Close the back of a gimbal motor and fix the motor to the link that carries it: that is this part's double job. Two motors in each gimbal need one, so 120 a year.

Take the housing's rim as the datum, z outward. The housing is 52 mm outside with a 43 mm bore and has four M2.5 threads on a 47.4 mm circle, at 45° to the link. A cable bush in its wall reaches to 1.3 mm below the rim. The link is a flat aluminium bar, 22 mm wide and 7 mm thick, lying across the motor's axis with four 3.4 mm holes at (±7, ±7).

The motor's peak torque is 0.45 N m. In a hard landing the joint is bent with 25 N m. The circuit board inside must be kept from dust, and the cover must come off for repair.

The bending of 25 N m matters far more than the torque. Across the bar's 14 mm screw spacing it pulls about 890 N on each M3 screw, so the threads need depth. The cover has a 4 mm floor plus a 1.2 mm pilot, which gives 5.2 mm of thread in 6061-T6. The pilot also centres the cover in the 43 mm bore and just passes above the cable bush.

I turn it from bar, 52 mm across to match the housing, then mill a slot 22.2 mm wide and 7 mm deep right across. The link lies flush in it, and the slot's flanks keep it square.

Beside the slot, four open pockets lead down to 2.9 mm holes for the housing's M2.5 screws. They stay within reach with the link in place, so the motor can be opened without disturbing the link.

The part in FreeCAD (millimetres):

```python
"""Drive cover."""

import math
import FreeCAD as App
import Part
from FreeCAD import Vector

DOWN = Vector(0, 0, -1)
CLEAR = {2: 2.4, 2.5: 2.9, 3: 3.4, 4: 4.5}


def polar(r, angle):
    return r * math.cos(math.radians(angle)), r * math.sin(math.radians(angle))


def circle_of(d, count, start=0):
    return [polar(d / 2, start + 360 * k / count) for k in range(count)]


def corners(x, y):
    return [(x, y), (-x, y), (-x, -y), (x, -y)]


def level(points, z):
    return [Vector(x, y, z) for x, y in points]


DRIVE_D = 52
CAVITY_D = 43
DRIVE_R = DRIVE_D / 2
FLANGE_SCREWS = corners(7, 7)
COVER_SCREWS = circle_of(47.4, 4, 45)
BAR_W = 22
BAR_T = 7
COVER_FLOOR = 4
COVER_PILOT = 1.2
COVER_T = COVER_FLOOR + BAR_T
COVER_PROFILE = [(0, -COVER_PILOT), (CAVITY_D / 2 - 0.33, -COVER_PILOT), (CAVITY_D / 2 - 0.03, 0.3 - COVER_PILOT), (CAVITY_D / 2 - 0.03, 0),
                 (DRIVE_R, 0), (DRIVE_R, COVER_T - 1.5), (DRIVE_R - 1.5, COVER_T), (0, COVER_T)]


def drill(piece, mouths, d, depth):
    """Holes in the piece being built."""
    return piece.cut([Part.makeCylinder(d / 2, depth, mouth, DOWN) for mouth in mouths])


def half_section(profile):
    points = [Vector(x, 0, z) for x, z in profile]
    return Part.Face(Part.makePolygon(points + points[:1]))


def screw_slot(r, length, width, z, height):
    """Slot along x with a round inner end about r, open outwards."""
    w = width / 2
    end = Part.Arc(Vector(r, w, z), Vector(r - w, 0, z), Vector(r, -w, z)).toShape()
    sides = Part.makePolygon([Vector(r, -w, z), Vector(r + length, -w, z),
                              Vector(r + length, w, z), Vector(r, w, z)])
    return Part.Face(Part.Wire([end] + sides.Edges)).extrude(Vector(0, 0, height))


cover = half_section(COVER_PROFILE).revolve(Vector(0, 0, 0), Vector(0, 0, 1), 360)

bar = Part.makeBox(DRIVE_D + 2, BAR_W + 0.2, BAR_T,
                   Vector(-(DRIVE_D + 2) / 2, -(BAR_W + 0.2) / 2, COVER_FLOOR))
slot = screw_slot(math.hypot(*COVER_SCREWS[0]), 6, 5.6, COVER_FLOOR, BAR_T)
slots = [slot.rotated(Vector(0, 0, 0), Vector(0, 0, 1), 45 + 90 * k) for k in range(4)]
cover = cover.cut([bar] + slots)

cover = drill(cover, level(FLANGE_SCREWS, COVER_FLOOR), 3, COVER_FLOOR + COVER_PILOT)
cover = drill(cover, level(COVER_SCREWS, COVER_FLOOR), CLEAR[2.5], COVER_FLOOR)

result = cover.removeSplitter()
Part.show(result)
```
